Housing of a spring balancer on a robot's shoulder. Datum: where the trunnion axis crosses the barrel's axis.

- Three nested springs, the largest 176 mm across, push forward against a seat 66 mm ahead of the datum, with up to 17.6 kN.
- A 178 mm spring plate moves between 165 and 68 mm behind the datum. Its 30 mm rod leaves at the front and must be guided.
- The barrel swings 16 degrees each way on two fixed 30 mm pins. Their ends stand 94 mm from the datum and their 45 mm shoulders 108.2 mm, and the cheeks that hold them are 224 mm apart. The beam that joins the cheeks passes 122 mm below the datum and is 80 mm wide along the barrel.
- The rod's eye comes back to 90 mm ahead of the datum.
- A cap closes the rear, 188 mm behind the datum: spigot 184.9 x 4 mm, six M6 screws on a 198 mm circle.
- Outdoor-grade paint isn't needed; the hall is dusty and damp.
- 300 a year.

The springs load the front wall and the trunnions carry that load away, so wall and bosses should be one piece. At this volume that means a ductile iron sand casting round one core.

The 182 mm bore stays as cast. It leaves 3 mm round the outer spring and 2 mm round the plate. The side wall is 11 mm, and the front wall thickens from about 10 mm at its edge to 16 mm near the rod.

A boss round the rod reaches inward and holds a 30 mm long bush, so the guide is as long as the rod is thick. The front ends at 85 mm, 5 mm short of the eye.

Each trunnion boss takes a 15 mm bush. Half the load on 30 x 13.8 mm gives 21 MPa. The rear rim grows to 210 mm, to leave metal outside the M6 threads. Only the mouth with its threads, the rod's seat and the trunnion seats are machined.

CAD program (build123d, mm):

```python
"""Barrel."""

import math
from collections import namedtuple
from functools import cache
from build123d import *

Holes = namedtuple("Holes", "plane points d depth kind sink drilled point", defaults=("drill", None, None, None))  # kind: drill, tap, tap through, ream, ream out (down to the drill's point); sink: counterbore (d, depth); drilled: the depth of a tap drill that goes on as a passage; point: the angle of a drill that isn't carbide
Seat = namedtuple("Seat", "plane steps")  # bores (d, depth) from the mouth inward; a depth of 0 is a spot face
Flat = namedtuple("Flat", "plane length width height corner", defaults=(13, 10))  # a milled face, or the floor of a pocket of that height
Spigot = namedtuple("Spigot", "plane d length clear")  # a round seat, milled free out to the diameter clear
Backface = namedtuple("Backface", "plane d clear")  # the far side of a flange, faced from d out to clear
Bolts = namedtuple("Bolts", "pcd count d start")
Bearing = namedtuple("Bearing", "bore d width")
X, Y, Z = Vector(1, 0, 0), Vector(0, 1, 0), Vector(0, 0, 1)
PITCH = {3: 0.5, 4: 0.7, 5: 0.8, 6: 1, 8: 1.25, 10: 1.5, 12: 1.75, 13.16: 1.337, 16: 2, 16.66: 1.337, 18: 1, 20: 2.5, 25: 1.5}
STOCK = 3
LEAD_IN = 0.5
DRILL_POINT = 140
OVER = 9


def facing(way, x=0, y=0, z=0):
    return Plane((x, y, z), x_dir=Y if way.X else X, z_dir=way)


def polar(radius, angle):
    return radius * math.cos(math.radians(angle)), radius * math.sin(math.radians(angle))


def circle_of(bolts):
    return [polar(bolts.pcd / 2, bolts.start + k * 360 / bolts.count) for k in range(bolts.count)]


def corners_of(x, y):
    return [(x, y), (-x, y), (-x, -y), (x, -y)]


BARREL_D = 204
BARREL_BORE = 182
BARREL_FRONT = 85
BARREL_REAR = -188
BARREL_FLOOR = 66
TRUNNION_HALF = 108
LONG_BUSH = Bearing(30, 34, 30)
SHORT_BUSH = Bearing(30, 34, 15)
BAND_D, BAND_START = 208, 50  # a raised band round the barrel's front
BARREL_SKIN = [(0, BARREL_REAR - 5), (BARREL_BORE / 2 - 2, BARREL_REAR - 5), (BARREL_D / 2 + 3, BARREL_REAR - 2.5), (BARREL_D / 2 + 3, BARREL_REAR + 16), (BARREL_D / 2, BARREL_REAR + 22),
               (BARREL_D / 2, BAND_START - 3), (BAND_D / 2, BAND_START), (BAND_D / 2, BARREL_FRONT - 10, 10), (30, BARREL_FRONT - 3), (27, BARREL_FRONT + STOCK), (0, BARREL_FRONT + STOCK + 2)]
BARREL_ROOM = [(0, BARREL_REAR - 50), (BARREL_BORE / 2, BARREL_REAR - 50), (BARREL_BORE / 2, BARREL_FLOOR, 3), (28, BARREL_FLOOR, 3), (26, BARREL_FRONT - LONG_BUSH.width, 2), (14, BARREL_FRONT - LONG_BUSH.width), (14, BARREL_FRONT + 40), (0, BARREL_FRONT + 40)]
BARREL_MOUTH = Seat(facing(-Z, z=BARREL_REAR), [(220, 0), (BARREL_BORE + 3, 5)])
CAP_BOLTS = Bolts(198, 6, 6, 30)
BARREL_HOLES = Holes(BARREL_MOUTH.plane, circle_of(CAP_BOLTS), 6, 11, "tap")
ROD_SEAT = Seat(facing(Z, z=BARREL_FRONT), [(64, 0), (LONG_BUSH.d, LONG_BUSH.width + 2)])
BARREL_SEATS = [Seat(facing(Y * side, y=side * TRUNNION_HALF), [(84, 0), (SHORT_BUSH.d, 22)]) for side in (1, -1)]


def outline(points):
    """A face through corners (x, y), (x, y, radius) or (x, y, -chamfer)."""
    spots, edges, runs = [Vector(*p[:2]) for p in points], [], []
    for k, (here, point) in enumerate(zip(spots, points)):
        size = point[2] if len(point) > 2 else 0
        back, on = (spots[k - 1] - here).normalized(), (spots[(k + 1) % len(spots)] - here).normalized()
        half = math.radians(back.get_angle(on)) / 2
        reach = size / math.tan(half) if size > 0 else -size
        runs.append((here + back * reach, here + (back + on).normalized() * (size / math.sin(half) - size) if size > 0 else None, here + on * reach))
    for (start, crown, end), following in zip(runs, runs[1:] + runs[:1]):
        if (end - start).length > 1e-6:
            edges.append(Edge.make_line(start, end) if crown is None else Edge.make_three_point_arc(start, crown, end))
        if (following[0] - end).length > 1e-6:
            edges.append(Edge.make_line(end, following[0]))
    face = Face(Wire(edges))
    return face if face.normal_at().Z > 0 else -face


def spin(profile, plane=Plane.XY, mode=Mode.ADD):
    """Revolves a profile about a plane's z."""
    revolve(Plane(plane.origin, x_dir=plane.x_dir, z_dir=-plane.y_dir) * outline(profile), Axis(plane.origin, plane.z_dir), mode=mode)


def sleeve(bore, d, start, end, edge=0):
    """The profile of a plain ring."""
    return [(bore / 2, start, -edge), (d / 2, start, -edge), (d / 2, end, -edge), (bore / 2, end, -edge)]


def boss(plane, d, length, mode=Mode.ADD):
    """A drafted round boss that ends, with its stock, at a plane."""
    spin([(0, -length), (d / 2 + 0.06 * length, -length), (d / 2, STOCK), (0, STOCK)], plane, mode)


def hole_profile(holes):
    """Half a hole: counterbore, thread or bore, tap drill and drill point. Threads are drawn at their major diameter."""
    r, depth = holes.d / 2, holes.depth
    mouth = [(holes.sink[0] / 2, 3), (holes.sink[0] / 2, -holes.sink[1]), (r, -holes.sink[1])] if holes.sink else [(r, 1)]
    if holes.kind in ("drill", "tap through"):
        return [(0, mouth[0][1]), *mouth, (r, -depth - 2), (0, -depth - 2)]
    core, deep = pilot_drill(holes)
    return [(0, mouth[0][1]), *mouth, (r, -depth), (core / 2, -depth), (core / 2, -deep), (0, -deep - core / 2 / math.tan(math.radians((holes.point or DRILL_POINT) / 2)))]


def pilot_drill(holes):
    """Diameter and depth of the drill that goes before a tap or a reamer."""
    if "ream" in holes.kind:
        return holes.d - 0.2, holes.depth + (1.5 if holes.kind == "ream" else 0.3)
    return round((holes.d - PITCH[holes.d]) * 10 + 0.01) / 10, holes.drilled or holes.depth + 2.5 * PITCH[holes.d]


def has_lead_in(height):
    return height >= 3


def seat_profile(seat):
    points, top = [(0, OVER)], OVER
    for d, depth in seat.steps:
        mouth = min(top, 0)
        points += [(d / 2, top), (d / 2, -depth)] if not has_lead_in(depth + mouth) else [(d / 2 + LEAD_IN, top), *([(d / 2 + LEAD_IN, mouth)] if top > 0 else []), (d / 2, mouth - LEAD_IN), (d / 2, -depth)]
        top = -depth
    return points + [(0, top)]


def machine(*features):
    """Cuts faces, seats and holes out of the part that is being built."""
    for feature in features:
        if isinstance(feature, Flat):
            extrude(feature.plane * outline([(x, y, feature.corner) for x, y in corners_of(feature.length / 2, feature.width / 2)]), feature.height, mode=Mode.SUBTRACT)
        elif isinstance(feature, Spigot):
            r, clear = feature.d / 2, feature.clear / 2
            spin([(r - LEAD_IN - 1, 1), (clear, 1), (clear, -feature.length), (r, -feature.length), (r, -LEAD_IN)], feature.plane, Mode.SUBTRACT)
        elif isinstance(feature, Backface):
            spin(sleeve(feature.d, feature.clear, 0, 5), feature.plane, Mode.SUBTRACT)
        elif isinstance(feature, Seat):
            spin(seat_profile(feature), feature.plane, Mode.SUBTRACT)
        else:
            tool = Solid.revolve(Plane.XZ * outline(hole_profile(feature)), 360, Axis.Z)
            add([feature.plane.location * Pos(x, y) * tool for x, y in feature.points], mode=Mode.SUBTRACT)


@cache
def barrel_body():
    with BuildPart() as body:
        spin(BARREL_SKIN)
        for seat in BARREL_SEATS:
            boss(seat.plane, 70, 18)
    return body.part


with BuildPart() as barrel:
    add(barrel_body())
    spin(BARREL_ROOM, mode=Mode.SUBTRACT)
    machine(BARREL_MOUTH, ROD_SEAT, *BARREL_SEATS, BARREL_HOLES)

result = barrel.part
```
